Two of these gears sit in each welding robot's wrist, 800 a year, and halve a servo motor's speed on the way to a hypoid pinion shaft, with up to 2.5 N m and 3,000 rpm in grease. Starting at the inner ring face of the shaft's 10 mm bearing, a plate with an 18 mm opening covers the first 3 mm, the motor's pinion (19 teeth, module 0.8, axis 22.8 mm away) spans 5 to 15 mm, and the 8 mm shaft with its 2 mm key ends at 13.7 mm. A 12 mm end washer pulls everything on the shaft against that bearing with about 3 kN, and the recess round the gear is 34 mm wide.

Half the speed from a 19-tooth pinion asks for 38 teeth, which gives a tip of 32 mm and 1 mm of air in the recess. The teeth are 8 mm wide. At 2.5 N m they carry 2,500/15.2 = 165 N, a light load for hardened 16MnCr5, hobbed from a turned blank.

The gear must also pass the screw's clamping force to the bearing. A 12.5 mm hub therefore reaches through the plate's opening to the inner ring, and keeps the teeth 3 mm clear of the plate. The whole piece is 14 mm long, 0.3 more than the shaft, so the washer presses on the gear and never on the shaft's end. Where it meets the ring, the hub's end face sees about 90 MPa.

A 2 mm keyway through the 8 mm bore carries the torque, so the drive does not depend on friction.

The model, in CadQuery:

```python
"""Wrist wheel. z = 0 is the toothed end, under the washer; the hub meets the bearing's inner ring at z = 14."""

import math
import cadquery as cq

LEAD_IN = 0.5
SMALL_LEAD_IN = 0.3  # on diameters up to 15


def polar(radius, angle):
    return radius * math.cos(math.radians(angle)), radius * math.sin(math.radians(angle))


WRIST_WHEEL_TEETH = (0.8, 38, 0, 8)  # module, teeth, start, end
WRIST_WHEEL = ([(32, 8), (12.5, 14)], [(8, 14)])  # outside and inside steps (diameter, up to z), from z = 0
WRIST_WHEEL_KEYWAY = (2, 5)  # width, reach; after DIN 6885: the key is h9 wide, the slot of a hub that slides on D10


def turned(outside, inside):
    (rim, shoulder), (hub, length) = outside
    bore = inside[0][0]
    profile = [
        (rim / 2 - LEAD_IN, 0),
        (rim / 2, LEAD_IN),
        (rim / 2, shoulder - LEAD_IN),
        (rim / 2 - LEAD_IN, shoulder),
        (hub / 2, shoulder),
        (hub / 2, length - SMALL_LEAD_IN),
        (hub / 2 - SMALL_LEAD_IN, length),
        (bore / 2 + SMALL_LEAD_IN, length),
        (bore / 2, length - SMALL_LEAD_IN),
        (bore / 2, SMALL_LEAD_IN),
        (bore / 2 + SMALL_LEAD_IN, 0),
    ]
    return cq.Workplane("XZ").polyline(profile).close().revolve(360, (0, 0, 0), (0, 1, 0))


def tooth_gaps(module, teeth, start, end, lash=0.03):  # lash: by so much each tooth is thinned
    """What is cut from between involute teeth of 20 degrees; a tooth stands on +x."""
    # The flanks stay as hobbed and hardened, and are thinned for the quench's growth
    pitch, pressure = module * teeth / 2, math.radians(20)
    base, root, tip = pitch * math.cos(pressure), pitch - 1.25 * module, pitch + 1.1 * module
    foot = max(base, root)

    def flank(tooth, hand, radius):
        roll = math.acos(min(base / radius, 1))
        half = (math.pi / 2 - lash / module) / teeth + math.tan(pressure) - pressure - math.tan(roll) + roll
        return polar(radius, 360 * tooth / teeth + hand * math.degrees(half))

    gaps = (
        cq.Workplane("XY", origin=(0, 0, start))
        .rect(3 * tip, 3 * tip)
        .moveTo(*flank(0, -1, root))
    )
    for k in range(teeth):
        gaps = (
            gaps.lineTo(*flank(k, -1, foot))
            .threePointArc(flank(k, -1, pitch), flank(k, -1, tip))
            .lineTo(*flank(k, 1, tip))
            .threePointArc(flank(k, 1, pitch), flank(k, 1, foot))
            .lineTo(*flank(k, 1, root))
            .lineTo(*flank(k + 1, -1, root))
        )
    return gaps.close().extrude(end - start)


def key_slot(width, reach, length):
    return cq.Workplane("XY").box(reach, width, length, centered=(False, True, False))


result = (
    turned(*WRIST_WHEEL)
    .cut(key_slot(*WRIST_WHEEL_KEYWAY, length=14))
    .cut(tooth_gaps(*WRIST_WHEEL_TEETH))
)
```
